- Lies between a stool's post and the socket of its seat, and lets a clamp grip the post without marking it.
- Datum: the socket's lower end, measured upward.
- Post: 22.2 mm, plated, with a 1.5 mm chamfer; it is pushed in from below, often in the dark.
- Socket: 27.2 mm bore, 43.3 mm between the cover's floor and the socket's end. The cover's throat, just below, is 24 mm across.
- One side of the socket is a jaw that closes by a few tenths of a millimetre. The bush must close with it and open again.
- Tilting moment: 78 N m with a leaning sitter. The seat must not rock.
- Indoor damp, 20,000 a year.

To stop rocking, the bore has to be parallel over its whole length. A moulded sleeve would need about half a degree of draft, which over 43 mm opens the bore by 0.75 mm. So I turn it from nylon tube instead; nylon is tough, kind to plating and springs back.

It is 27 mm outside and 43 mm long, which leaves 0.2 and 0.3 mm of room. The 22.3 mm bore passes the plated post. A 3 mm slit along one side lets it close: taking up 0.1 mm on the diameter uses only 0.3 mm of the slit.

The lower 2 mm flare to 24.5 mm, wider than the cover's throat, so the post meets no step on its way in.

About 40 mm of the bore bears on the post. If the pressure runs evenly from end to end, 78 N m gives 6 × 78,000 / (22.2 × 40²) = 13 MPa at the ends. Nylon creeps under a lasting load, so this is to be tested.

The part in OpenSCAD (millimetres):

```openscad
// Seat bush. A slit sleeve between socket and spindle head, parallel so that the seat can't rock on it, with a lead-in below

$fn = 96;

CLAMP_BORE = 27.2;
ROD_D = 22.2;
BUSH_PLAY = 0.2;
CHROME_ROOM = 0.1;
BUSH_SLIT = 3;
BUSH_LEAD = [2, 1.1];
FLANGE_T = 4;
LIP_DEPTH = 47;
BUSH_BORE = ROD_D + CHROME_ROOM;
BUSH_D = CLAMP_BORE - BUSH_PLAY;
SEAT_BUSH_L = LIP_DEPTH - FLANGE_T;

eps = 0.01;

bore = BUSH_BORE / 2;
lead = BUSH_LEAD[0];
lead_depth = BUSH_LEAD[1];

module slit() {
    translate([0, -BUSH_SLIT / 2, -eps])
        cube([BUSH_D, BUSH_SLIT, SEAT_BUSH_L + 2 * eps]);
}

module bush() {
    difference() {
        rotate_extrude()
            polygon([
                [bore + lead_depth, 0],
                [BUSH_D / 2, 0],
                [BUSH_D / 2, SEAT_BUSH_L],
                [bore, SEAT_BUSH_L],
                [bore, lead],
            ]);
        slit();
    }
}

bush();
```
